Please design the link that joins one battery cell to the next in a 48 V string. It carries 100 A continuously, in still air at about 52 °C.

It lies on two poles, each a flat face of 16 diameter with an M6 stud in its middle. The studs are 54.7 apart and both faces lie in one plane. Cells thicken by up to 2% of their 52 mm over their life, and not all alike, so the distance between two studs can change by about 1 mm. The link must not pass that on to the poles as a hard push or pull. Earthed steel begins 21.5 mm to the side of the line through the studs, and bare live metal has to keep 3 mm from it. There is free room in front of the poles. Each box takes fourteen, which makes 42,000 a year.

Copper 22 wide and 2 thick carries 100 A at 100 / 44 = 2.3 A/mm². Beside a stud's slot 15.4 x 2 mm remain, and there it is 3.2 A/mm². Its edges stay 10.5 mm from the earthed steel.

A straight bar would push on the poles whenever two cells swell differently. The middle is therefore raised by 4 mm over a crown 12 long, so that this hump can flex when the studs shift. In one piece 2 thick it is far too stiff for that: it takes some 13 kN per mm and yields after about 0.1 mm. In half-hard copper of 200 MPa the section bends for good at 200 x 22 x 2² / 4 = 4,400 Nmm, so the poles still feel about 2 x 4,400 / 4 = 2,200 N. The link is therefore a stack of twenty copper foils of 0.1 mm, welded together over the last 22 mm at each end and loose between. That keeps the 44 mm² and has about a four-hundredth of the stiffness, so a shift of 1 mm costs less than 50 N. The designer of the heat-shrink sleeve over the middle, 35 long, is asked for plain tube, as an adhesive lining can creep between the foils and bind them. The ends stay flat past the 16 mm pole faces, so contact is full.

The holes are slots, 6.6 wide and 8 long. They let each stud sit up to 1 mm off along the bar, which takes up the spread of a new stack.

At 42,000 a year the foils are welded at their ends in a press, and a progressive die then pierces, trims and forms the link in one pass. Brushing takes off the burrs, as tumbling would spread the loose foils, and tin on the ends alone keeps the contact faces from oxidising. The corners have a radius of 3.

The model, in OpenSCAD:

```openscad
// Series busbar.

$fn = 96;
eps = 0.01;

M6 = 6.6;  // clearance hole
CELL_T = 52;
PAD_FITTED = 2.7;
PITCH = CELL_T + PAD_FITTED;
BUS_W = 22;
BUS_T = 2;
BUS_HUMP = 4;
BUS_CROWN = 12;
BUS_CORNER = 3;
BUS_SLOT = 8;
FOILS = 20;  // copper, each 0.1 thick
WELD = 22;  // length of each end, where the foils are welded together

function along(angle) = [cos(angle), sin(angle)];
function left(angle) = [-sin(angle), cos(angle)];
function heading(a, b) = atan2(b[1] - a[1], b[0] - a[0]);

// One face of a folded sheet, at a distance to the left of the path.
function folded_face(t, path, face) =
    let (
        last = len(path) - 1,
        ways = [for (i = [0 : last - 1]) heading(path[i], path[i + 1])],
        steps = ceil($fn / 8)
    )
    [
        path[0] + left(ways[0]) * face,
        for (i = [1 : last - 1])
            let (
                a = ways[i - 1],
                turn = ways[i] - a,
                radius = turn > 0 ? 2 * t : -t,
                centre = path[i] - along(a) * radius * tan(turn / 2) + left(a) * radius
            )
            for (k = [0 : steps])
                centre - left(a + turn * k / steps) * (radius - face),
        path[last] + left(ways[last - 1]) * face
    ];

// The section of a folded sheet, or of a layer in it from low to high: the metal lies to the left of the path, and bends have t as inner radius.
module folded(t, path, low, high) {
    top = folded_face(t, path, high);
    polygon(concat(
        folded_face(t, path, low),
        [for (i = [len(top) - 1 : -1 : 0]) top[i]]
    ));
}

// The path of the lowest face, with its raised middle.
function hump_path(length) =
    let (
        end = length / 2,
        crown = BUS_CROWN / 2
    )
    [
        [-end, 0], [-crown - BUS_HUMP, 0], [-crown, BUS_HUMP],
        [crown, BUS_HUMP], [crown + BUS_HUMP, 0], [end, 0]
    ];

// The side view of a busbar. Its loose foils lie on each other; they are drawn eps apart, so that they stay separate.
module humped(length) {
    loose = PITCH + BUS_W - 2 * WELD;
    difference() {
        folded(BUS_T, hump_path(length), 0, BUS_T);
        for (k = [1 : FOILS - 1])
            folded(BUS_T, hump_path(loose), k * BUS_T / FOILS - eps / 2, k * BUS_T / FOILS + eps / 2);
    }
}

module rounded_plan(length, width, r) {
    offset(r = r) offset(delta = -r) square([length, width], center = true);
}

module slot(length, width) {
    hull()
        for (side = [-1, 1])
            translate([side * (length - width) / 2, 0]) circle(d = width);
}

module bar() {
    length = PITCH + BUS_W;
    difference() {
        intersection() {
            rotate([90, 0, 0])
                linear_extrude(BUS_W + 2 * eps, center = true)
                    humped(length + 2 * eps);
            translate([0, 0, -eps])
                linear_extrude(BUS_T + BUS_HUMP + 2 * eps)
                    rounded_plan(length, BUS_W, BUS_CORNER);
        }
        for (side = [-1, 1])
            translate([side * PITCH / 2, 0, -eps])
                linear_extrude(BUS_T + 2 * eps)
                    slot(BUS_SLOT, M6);
    }
}

bar();
```
